Please design the corner support for a flat electric heater of two stacked panels. Four of them hold it to a cabinet. Heights are from the cabinet, other distances from the lower panel's side face, all on the support's centreline.

- Cabinet screw: M6 with an 18 mm washer, 18.5 mm outside the face. It may be 8 mm off along the face or 3 mm across, never both. The washer must lie flat.
- Lower panel: 3.1 mm hole in the face at 24.3 mm height. The panel is already closed; its top is at 30 mm.
- Upper panel: 11 mm flat boss with a 6 mm hole, 20 mm inside the face at 50 mm height, fitted last from above.

Worst loads: 240 N down at the boss, or 140 N up from the lower panel. Expect salt air at -50 to +50 °C. We need 1200 a year.

The screw is outside the panel and the boss inside it, 50 mm up, so a Z folded from one strip joins them. It is laser-cut 316L, tumbled, then passivated for the salt air.

The foot's cross slot lets the screw move 11 mm along or 4.5 mm across. A rectangular window would leave a shifted washer unsupported on one side. Moved 4.5 mm outward, the washer reaches 18.5 + 4.5 + 9 = 32 mm, so the foot is 32 mm long. Moved inward, it lies flat for 4.2 mm before it meets the bend, and 3 mm is asked. The 40 mm width covers the shift along.

The shelf has a 6.4 mm hole for an M5 clinch nut, so no loose nut needs holding. A 3 mm blind rivet suits the closed lower panel.

The boss load acts 21.3 mm from the upright's mid-thickness. At the rivet hole, 2.66 mm sheet sees 240 x 21.3 / (36.9 x 2.66² / 6) = 118 MPa, against a yield of 230 MPa. In 1.9 mm sheet it would be 226 MPa.

The part in build123d (millimetres):

```python
"""Bracket."""

from build123d import *

HEAVY = 2.66
PANEL_W = 360
BOSS_H = 6
LEVELS = (BOSS_H, 56)
BOSS_Y = 160
RIVET_HOLE = 3.1
BRACKET_W, BRACKET_H, FOOT_L, SHELF_L, FOOT_R = 40, LEVELS[1] - BOSS_H, 32, 30, 5
BRACKET_RIVET_Z = 18.3
FIX_SLOT, FIX_OUT, SLOT_ACROSS, SLOT_ALONG = 6.6, 18.5, 15, 28  # M6 with an 18 mm ISO 7093 washer
CLINCH_HOLE = 6.4
UP = (Align.CENTER, Align.CENTER, Align.MIN)
CUT = Mode.SUBTRACT


def folded(t, *points):
    """Section of a sheet bent along a middle line."""
    with BuildSketch() as section:
        with BuildLine():
            FilletPolyline(*points, radius=1.5 * t)
        trace(line_width=t)
    return section.sketch


def cross_slot():
    with BuildSketch() as slot, Locations((0, -FIX_OUT)):
        SlotOverall(SLOT_ALONG, FIX_SLOT)
        SlotOverall(SLOT_ACROSS, FIX_SLOT, rotation=90)
    return slot.sketch


half = HEAVY / 2
with BuildPart() as bracket:
    with BuildSketch(Plane.YZ):
        add(folded(HEAVY, (-FOOT_L, half), (-half, half), (-half, BRACKET_H - half), (SHELF_L, BRACKET_H - half)))
    extrude(amount=BRACKET_W / 2, both=True)
    upright = bracket.edges().filter_by(Axis.Z).group_by(Axis.Y)
    fillet(upright[0] + upright[-1], FOOT_R)
    extrude(cross_slot(), HEAVY, mode=CUT)
    with Locations(Plane.XZ * Pos(0, LEVELS[0] + BRACKET_RIVET_Z)):
        Cylinder(RIVET_HOLE / 2, HEAVY, align=UP, mode=CUT)
    with Locations((0, PANEL_W / 2 - BOSS_Y, BRACKET_H)):
        Hole(CLINCH_HOLE / 2, HEAVY)

result = bracket.part
```
